An air cylinder's front end must be closed around its moving 16 mm rod. Datum: the collar's outer shoulder, which bears on a 42 x 1.75 mm bore circlip.

- Outward there are 5.55 mm to the body's face; the circlip's lugs leave a 32.7 mm opening.
- Inward, the 42 H7 seat runs straight for 5.1 mm, then narrows in a 30° cone to 41.3 mm. The chamber starts at 6.45 mm, where a 34 mm bumper strikes.
- Static seal: O-ring 39 x 1.5 mm. Rod seal: U-cup 16 x 21 x 4 mm, lips toward the pressure.
- Outside guides carry the rod, which wanders 0.07 mm sideways and must not touch metal.
- Proof pressure is 1.5 MPa; each stop strikes with 4.1 kN.
- The rod slides at up to 500 mm/s.
- Quantity: 6,000 a year.

Nothing slides on the collar itself, so it needs no bearing metal: 6061-T6, turned from bar and hard anodised. Rod passage and seal groove are cut in the same chucking as the seat diameter, which keeps them concentric.

The passage is 16.35 mm, leaving 0.17 mm round the rod against 0.07 mm of wander. The U-cup sits in a 4.5 mm groove behind a 1.5 mm inner lip. There isn't enough depth behind it within the flange, so a 28 mm nose reaches 4 mm out through the circlip and backs the seal.

The O-ring groove leaves the 1.5 mm cord 1.2 mm of height in the seat, a 20% squeeze. The 1.5 mm lip between it and the circlip takes the blow: 4,100 / (π × 39.6 × 1.5) = 22 MPa in shear, and an estimated 86 MPa of tension from bending, to be tested. The inner edge is coned at 30° to match the seat.

CAD program (FreeCAD, mm):

```python
"""Collar."""

import math
import FreeCAD as App
import Part
from FreeCAD import Vector

EDGE, MOUTH = 0.5, 0.3  # lead-in chamfers; chamfers of small holes
POINT = 140  # carbide drills
COVER_RING = (1.75, 44.5, 1.85, 5.9, 4.1, 2.5, 7.1)
COLLAR_SEAT = 42
SEAT_PLAY, SEAT_LAND, SEAT_ANGLE = 0.08, 3.8, 30
COVER_BACK = SEAT_LAND + COVER_RING[0]  # from the body's end to the face that bears on the circlip
COVER_NOSE_D = 28
GASKET_DEPTH = 1.2
GASKET_GROOVE = 2
GASKET_LIP = 1.5  # between the groove and the circlip; it carries the pressure and the piston's blow
COLLAR_FLANGE, COLLAR_FACE, COLLAR_NOSE = 5, 12, 4
COLLAR_BORE, COLLAR_RELIEF, COLLAR_LIP = 16.35, 17, 1.5  # the rod runs clear: a full side load moves it 0.07 here
ROD_SEAL_D = 21
ROD_SEAL_GROOVE = 4.5


def tan(degrees):
    return math.tan(math.radians(degrees))


def half_section(points):
    """A face through (radius, height) points, ready to revolve about Z."""
    corners = [Vector(r, 0, z) for r, z in points]
    return Part.Face(Part.makePolygon(corners + corners[:1]))


def hole(*steps, mouth=0, point=POINT):
    """A stepped hole down from z = 0: steps of (diameter, depth), a chamfered mouth and the last drill's point."""
    points, above = [(0, 0)], mouth
    if mouth:
        points.append((steps[0][0] / 2 + mouth, 0))
    for diameter, depth in steps:
        points += [(diameter / 2, -above), (diameter / 2, -depth)]
        above = depth
    points.append((0, -above - (steps[-1][0] / 2 / tan(point / 2) if point < 180 else 0)))
    return half_section(points).revolve(Vector(0, 0, 0), Vector(0, 0, 1), 360)


def cover_outline(seat, flange, face, nose):
    """A cover's (radius, height) from its nose to its inner face; z = 0 bears on the circlip."""
    r, root, tip = (seat - SEAT_PLAY) / 2, seat / 2 - GASKET_DEPTH, COVER_NOSE_D / 2
    groove, inner = GASKET_LIP, face - COVER_BACK
    return [(0, -nose), (tip - EDGE, -nose), (tip, EDGE - nose), (tip, 0), (r, 0), (r, groove), (root, groove), (root, groove + GASKET_GROOVE), (r, groove + GASKET_GROOVE),
            (r, flange), (r - (inner - flange) * tan(SEAT_ANGLE), inner), (0, inner)]


collar = half_section(cover_outline(COLLAR_SEAT, COLLAR_FLANGE, COLLAR_FACE, COLLAR_NOSE)).revolve(Vector(0, 0, 0), Vector(0, 0, 1), 360)

# lip, rod seal groove and the rod's passage
passage = hole((COLLAR_RELIEF, COLLAR_LIP), (ROD_SEAL_D, COLLAR_LIP + ROD_SEAL_GROOVE), (COLLAR_BORE, COLLAR_FACE), mouth=EDGE)
collar = collar.cut(passage.translated(Vector(0, 0, COLLAR_FACE - COVER_BACK)))

nose_mouth = hole((COLLAR_BORE, EDGE), mouth=MOUTH, point=180)
nose_mouth.Placement = App.Placement(Vector(0, 0, -COLLAR_NOSE), App.Rotation(Vector(1, 0, 0), 180))
collar = collar.cut(nose_mouth).removeSplitter()

result = collar
Part.show(result)
```
